Fixed foot of a six-axis robot; 600 a year. Datum: upright axis, z = 0 on the floor plate, front toward −y.

- Floor plate: three M20 bolts at radius 232 mm, at −90°, 30° and 150°; two 12 mm pins at the same radius, at −99° and 21°.
- Reducer on top, z = 384: pilot 140 mm, case 186 mm, sixteen M8 on a 166 mm circle. It needs an oil room below.
- Sliding stop at the back: groove 24 mm wide, mean radius 112 mm, floor at z = 354, under a flush 6 mm cover.
- At each end of the stop's travel, an aluminium sleeve that is crushed in a runaway: 20 mm in diameter, 62 mm long, with a 24 mm head 10 mm thick that the base must hold.
- Two connector boxes on y = 226, centred at z = 96 and 214: four M6 at ±22, ±24 mm; a 42 mm cable way at x = −44.
- A 43 mm cable hose circles at radius 175 mm, above z = 48.
- Sheet cover of 204 mm inside radius, screwed at z = 42.
- Small parts: two M5 hose clips on the post at 176° and 184°, z = 99.5; an M8 earth screw at the back, x = −50, z = 18; nine M6 for the stop's cover at radius 131 mm; a zeroing vee 1 mm deep in the top, at radius 134 mm and −20°.
- Loads: 3,700 N m tilt; up to 5,600 N m twist in a crash.

The cable hose leaves a round post of about 153 mm radius in the middle, so the base is a hollow, slightly conical post on a three-lugged foot. The lugs take the three floor bolts.

Ductile iron suits it: it is stiffer than aluminium, and weight at the floor costs nothing. It is sand-cast on one core, then milled from below, above and the back.

The wall is about 12 mm. Tilt gives 3,700 N m / 677 cm³ = 5.5 MPa, so stiffness and casting set the wall, not strength. The crash twist puts 5,600 / 0.232 / 3 = 8 kN on each bolt position, which the clamped M20 joints carry by friction.

The roof is 40 mm thick. It holds 24 mm of M8 thread and still leaves 10 mm under the stop's groove. An 18 mm deep bore takes the reducer's pilot, and the rest of its depth is the oil room, with a drain through the side.

A separate wall at the back carries the boxes, and a low lip round the foot seats the sheet cover.

CAD program (CadQuery, mm):

```python
"""Base."""

import math
import cadquery as cq

PX = (1, 0, 0)
PY = (0, 1, 0)
PZ = (0, 0, 1)
NZ = (0, 0, -1)


def frame(origin, normal):
    """A place whose z points along one of the main directions."""
    return cq.Location(cq.Plane(origin, PY if abs(normal[0]) > 0.9 else PX, normal))


def pos(x, y, z):
    return cq.Location((x, y, z))


def turn(angle):
    return cq.Location((0, 0, 0), PZ, angle)


def ring(at, pcd, count, start=0):
    return [at * turn(start + 360 * k / count) * pos(pcd / 2, 0, 0) for k in range(count)]


def spots(at, points):
    return [at * pos(x, y, 0) for x, y in points]


def corners(x, y):
    return [(x, y), (-x, y), (-x, -y), (x, -y)]


def polar(radius, angle):
    return radius * math.cos(math.radians(angle)), radius * math.sin(math.radians(angle))


def radial(radius, angle, z):
    return turn(angle) * frame((radius, 0, z), PX)


DRAFT, STOCK, LEAD = 1.5, 3, 0.5  # casting draft, machining stock, lead-in chamfer
PITCH = {3: 0.5, 4: 0.7, 5: 0.8, 6: 1, 8: 1.25, 10: 1.5, 12: 1.75, 16: 2, 20: 2.5}
CLEAR = {3: 3.4, 4: 4.5, 5: 5.5, 6: 6.6, 8: 9, 10: 11, 12: 13.5, 20: 22}
RUN_OUT = 3  # pitches of core hole under a blind thread
PLUG_M = 8
PLUG_PITCH = 1
PLUG_THREAD = 10
FOOT_R, FOOT_T, FLOOR_T, LIP_W, LIP_TOP = 214, 32, 12, 12, 52
LUG_ANGLES, LUG_R, LUG_ROOT, LUG_TIP, BOLT_R, BOLT_SEAT = (-90, 30, 150), 258, 85, 48, 232, 30
BOLT_RIM = 24, 3  # radius and height of the rim round a foot bolt
FOOT_BOLTS = [polar(BOLT_R, a) for a in LUG_ANGLES]
FOOT_PINS = [polar(232, a - 9) for a in LUG_ANGLES[:2]]
FOOT_PIN_D = 12
POST_FOOT, POST_TOP, POST_WALL, POST_ROOF, BASE_H = 151, 140, 12, 40, 384
SUMP_H, SUMP_DRAIN = 18, radial(POST_TOP, -22.5, BASE_H - 14)  # oil room under the A1 reducer
ROOF_HOLES = [polar(112, a) for a in (45, 135, 225, 315)]  # all four hold the base for machining; those at 45 and 135 degrees also vent and drain the stop groove
DRAIN_HOLES = [polar(175, a) for a in (45, 135, 225, 315)]
BACK_W, BACK_Y, BACK_H, BACK_STEP = 164, 226, 280, 7  # wall for the connector boxes
DRUM_R = 205
DRUM_T = 0.8
DRUM_SCREW_Z = 42
LIP_R = DRUM_R - DRUM_T - 0.15
DRUM_SCREW_ANGLES = (0, 58, 122, 180)
STOP_R, STOP_SWING, STOP_GROOVE_D, STOP_GROOVE_H = 112, 24, 24, 24  # trailing stop: A1 ends at 190 degrees each way
STOP_SHOE = 26
STOP_OVERRUN = 20
STOP_COVER_R, STOP_COVER_W, STOP_COVER_T, STOP_COVER_ARC = 118.5, 46, 6, 90  # the cover lies flush, so that the dog passes close over it
STOP_FLOOR = BASE_H - STOP_COVER_T - STOP_GROOVE_H
STOP_END = STOP_SWING + STOP_SHOE + STOP_OVERRUN
STOP_PLAY = 0.3
CRUSH_D = 20
CRUSH_L = 62
CRUSH_NECK = 10
CRUSH_HEAD = 10
CRUSH_PAD = 6
CRUSH_TILT = 16
CRUSH_PLAY = 0.2
CRUSH_AT = [turn(90 + s * (STOP_SWING + STOP_SHOE)) * pos(STOP_R, 0, STOP_FLOOR + (STOP_GROOVE_H - CRUSH_PLAY) / 2) * turn(s * CRUSH_TILT)
            * frame((0, s * ((STOP_GROOVE_D - STOP_PLAY) / 2 + CRUSH_PAD), 0), (0, s, 0)) for s in (1, -1)]
STOP_SCREWS = [polar(131, 90 + a) for a in range(-80, 81, 20)]
BASE_EARTH = frame((-50, BACK_Y + BACK_STEP, 18), PY)
BOX_AT = [frame((0, BACK_Y, z), PY) for z in (96, 214)]
BOX_SCREWS = corners(22, 24)
BOX_WAY = (-44, 0)
BOX_WAY_D = 42
BOX_WAY_L = 42
MAIN_PILOT, MAIN_PCD, MAIN_SCREWS, MAIN_M = 140, 166, 16, 8
LOOP_D = 43
LOOP_LOW = 70
LOOP_CLIP_ANGLES = (176, 184)
CLIP_REACH = 8
NOTCH_DEPTH = 1
NOTCH_L = 6
A1_NOTCH = turn(-20) * pos(134, 0, BASE_H)
A1_CASE = frame((0, 0, BASE_H), PZ)
POST_LEAN = math.atan((POST_FOOT - POST_TOP) / (BASE_H + STOCK - FLOOR_T - 8))
POST_CLIP_Z = LOOP_LOW + LOOP_D / 2 + CLIP_REACH
CLIP_SCREWS = [turn(a) * pos(POST_TOP + (BASE_H + STOCK - POST_CLIP_Z) * math.tan(POST_LEAN), 0, POST_CLIP_Z)
               * cq.Location((0, 0, 0), PY, 90 - math.degrees(POST_LEAN)) for a in LOOP_CLIP_ANGLES]
DRUM_SCREWS = [radial(DRUM_R, a, DRUM_SCREW_Z) for a in DRUM_SCREW_ANGLES]


def cut_at(body, places, tool):
    return body.cut(cq.Workplane().newObject([tool.val().moved(at) for at in places]))


def drill(body, places, d, depth):
    return cut_at(body, places, cq.Workplane().circle(d / 2).extrude(-depth))


def tap(body, places, d, depth, blind=True):
    body = drill(body, places, d, depth)
    if blind:
        body = drill(body, places, round(d - PITCH[d], 1), depth + RUN_OUT * PITCH[d])
    return body


def skim(body, places, d, height=2 * STOCK):
    """Faces a pad: takes off what stands over it."""
    return cut_at(body, places, cq.Workplane().circle(d / 2).extrude(height))


def turned(profile):
    """Revolves an outline of (radius, height) about z."""
    return cq.Workplane("XZ").polyline(profile).close().revolve(360, (0, 0, 0), (0, 1, 0))


def notch(body, at, length=NOTCH_L):
    """A 90 degree vee along a place's x, as a pointed cutter leaves it."""
    vee = (
        cq.Workplane("YZ")
        .polyline([(-NOTCH_DEPTH, 0), (0, -NOTCH_DEPTH), (NOTCH_DEPTH, 0)])
        .close()
        .extrude(length / 2, both=True)
    )
    body = cut_at(body, [at], vee)
    return cut_at(body, ring(at, -length, 2), turned([(0, 0), (NOTCH_DEPTH, 0), (0, -NOTCH_DEPTH)]))


def oil_holes(body, places, depth):
    body = drill(body, places, PLUG_M, PLUG_THREAD)
    return drill(body, places, PLUG_M - PLUG_PITCH, depth)


def seat(body, at, d, depth):
    """A fitting bore with its lead-in."""
    return cut_at(body, [at], turned([(0, 0), (d / 2 + LEAD, 0), (d / 2, -LEAD), (d / 2, -depth), (0, -depth)]))


def boss(r, height):
    """A round boss with draft."""
    return turned([(0, 0), (r, 0), (r - height * math.tan(math.radians(DRAFT)), height), (0, height)])


def join(body, other, radius):
    """Adds a feature and fillets the seam that it leaves."""

    def on_seam(edge):
        middle = cq.Vertex.makeVertex(*edge.positionAt(0.5).toTuple())
        return middle.distance(body.val()) < 0.01 and middle.distance(other.val()) < 0.01

    return body.union(other).edges().filter(on_seam).fillet(radius)


def post_room():
    top = BASE_H - POST_ROOF
    room = turned([(0, -STOCK), (POST_FOOT - POST_WALL + 1, -STOCK), (POST_TOP - POST_WALL + 1, top), (0, top)])
    return room.faces(">Z").edges().fillet(10)


def back_wall():
    outline = cq.Sketch().rect(BACK_W + 16, 60).vertices().fillet(12)
    return (
        cq.Workplane("XY", origin=(0, BACK_Y - 20, -STOCK))
        .placeSketch(outline)
        .extrude(BACK_H + STOCK, taper=DRAFT)
        .cut(turned([(0, -STOCK), (LIP_R - 5, -STOCK), (LIP_R + 3, BACK_H), (0, BACK_H)]))
    )


def base_casting():
    lug = [(FOOT_R - 30, -LUG_ROOT), (LUG_R, -LUG_TIP), (LUG_R, LUG_TIP), (FOOT_R - 30, LUG_ROOT), (FOOT_R - 30, -LUG_ROOT)]
    foot = cq.Sketch().circle(FOOT_R)
    for angle in LUG_ANGLES:
        foot = foot.polygon(lug, angle)
    foot = foot.clean().vertices().fillet(20)
    base = (
        cq.Workplane("XY", origin=(0, 0, -STOCK))
        .placeSketch(foot)
        .extrude(FOOT_T + STOCK, taper=DRAFT)
        .faces(">Z")
        .edges()
        .fillet(3)
        .union(boss(LIP_R, LIP_TOP - FOOT_T).translate((0, 0, FOOT_T)))
    )
    for x, y in FOOT_BOLTS:
        base = base.union(boss(BOLT_RIM[0], BOLT_RIM[1] + 4).translate((x, y, FOOT_T - 4)))
    trough = turned([(0, FLOOR_T), (LIP_R - LIP_W - 2, FLOOR_T), (LIP_R - LIP_W, LIP_TOP), (0, LIP_TOP)])
    post = turned([(0, 0), (POST_FOOT + 8, 0), (POST_FOOT + 8, FLOOR_T), (POST_FOOT, FLOOR_T + 8), (POST_TOP, BASE_H + STOCK), (0, BASE_H + STOCK)])
    base = base.cut(trough.faces("<Z").edges().fillet(6)).union(post).cut(post_room())
    return join(base, back_wall(), 3)


def stop_groove(width, swing, depth, radius=STOP_R):
    """An arc slot with round ends, down from the top of the base."""
    inner, outer = radius - width / 2, radius + width / 2
    start, end = 90 - swing, 90 + swing

    def tip(angle, way):
        (x, y), (dx, dy) = polar(radius, angle), polar(width / 2, angle + way)
        return x + dx, y + dy

    return (
        cq.Workplane("XY", origin=(0, 0, BASE_H))
        .moveTo(*polar(outer, start))
        .threePointArc(polar(outer, 90), polar(outer, end))
        .threePointArc(tip(end, 90), polar(inner, end))
        .threePointArc(polar(inner, 90), polar(inner, start))
        .threePointArc(tip(start, -90), polar(outer, start))
        .close()
        .extrude(-depth)
    )


def crush_slots():
    """The room in which each crush sleeve folds, and the neck and the cross slot that hold it: their ends and width."""
    flat = lambda at, x, z: (at * pos(x, 0, z)).toTuple()[0][:2]
    room, head, half = CRUSH_L - CRUSH_NECK - STOP_GROOVE_D / 2, CRUSH_L + CRUSH_HEAD / 2, STOP_GROOVE_H / 2
    return [slot for at in CRUSH_AT for slot in ((flat(at, 0, 0), flat(at, 0, room), STOP_GROOVE_D), (flat(at, 0, room), flat(at, 0, CRUSH_L), CRUSH_D), (flat(at, -half, head), flat(at, half, head), CRUSH_HEAD))]


def crush_slot(start, end, width):
    dx, dy = end[0] - start[0], end[1] - start[1]
    return (
        cq.Workplane("XY", origin=(0, 0, STOP_FLOOR))
        .center((start[0] + end[0]) / 2, (start[1] + end[1]) / 2)
        .slot2D(math.hypot(dx, dy) + width, width, math.degrees(math.atan2(dy, dx)))
        .extrude(STOP_GROOVE_H)
    )


base = base_casting()
base = skim(base, [frame((0, 0, 0), NZ), A1_CASE], 2 * LUG_R + 20)
back_cut = cq.Workplane().box(2 * BACK_W, 20, BACK_H, centered=(True, False, False))
base = base.cut(back_cut.translate((0, BACK_Y, FOOT_T + 2))).cut(back_cut.translate((0, BACK_Y + BACK_STEP, 0)))
base = drill(base, spots(pos(0, 0, FLOOR_T), DRAIN_HOLES), CLEAR[6], FLOOR_T)
base = seat(base, A1_CASE, MAIN_PILOT, SUMP_H)
base = oil_holes(base, [SUMP_DRAIN * pos(0, 0, 1)], POST_TOP - MAIN_PILOT / 2 + 3)
base = tap(base, ring(A1_CASE, MAIN_PCD, MAIN_SCREWS, 180 / MAIN_SCREWS), MAIN_M, 3 * MAIN_M)
base = base.cut(stop_groove(STOP_COVER_W + 1, STOP_COVER_ARC, STOP_COVER_T, STOP_COVER_R))
base = base.cut(stop_groove(STOP_GROOVE_D, STOP_END, BASE_H - STOP_FLOOR))
for slot in crush_slots():
    base = base.cut(crush_slot(*slot))
base = tap(base, spots(A1_CASE * pos(0, 0, -STOP_COVER_T), STOP_SCREWS), 6, 16)
base = drill(base, spots(A1_CASE, ROOF_HOLES), CLEAR[6], POST_ROOF + 2)
base = notch(base, A1_NOTCH)
bolts = spots(pos(0, 0, BOLT_SEAT), FOOT_BOLTS)
base = skim(base, bolts, 40)
base = drill(base, bolts, CLEAR[20], BOLT_SEAT)
base = drill(base, spots(pos(0, 0, FOOT_T), FOOT_PINS), FOOT_PIN_D, FOOT_T)
for at in BOX_AT:
    base = tap(base, spots(at, BOX_SCREWS), 6, 32, blind=False)
    base = drill(base, spots(at, [BOX_WAY]), BOX_WAY_D, BOX_WAY_L)
base = tap(base, [BASE_EARTH], 8, 17)
base = tap(base, DRUM_SCREWS, 5, LIP_W + 4, blind=False)
base = tap(base, CLIP_SCREWS, 5, POST_WALL + 2, blind=False)

result = base
```
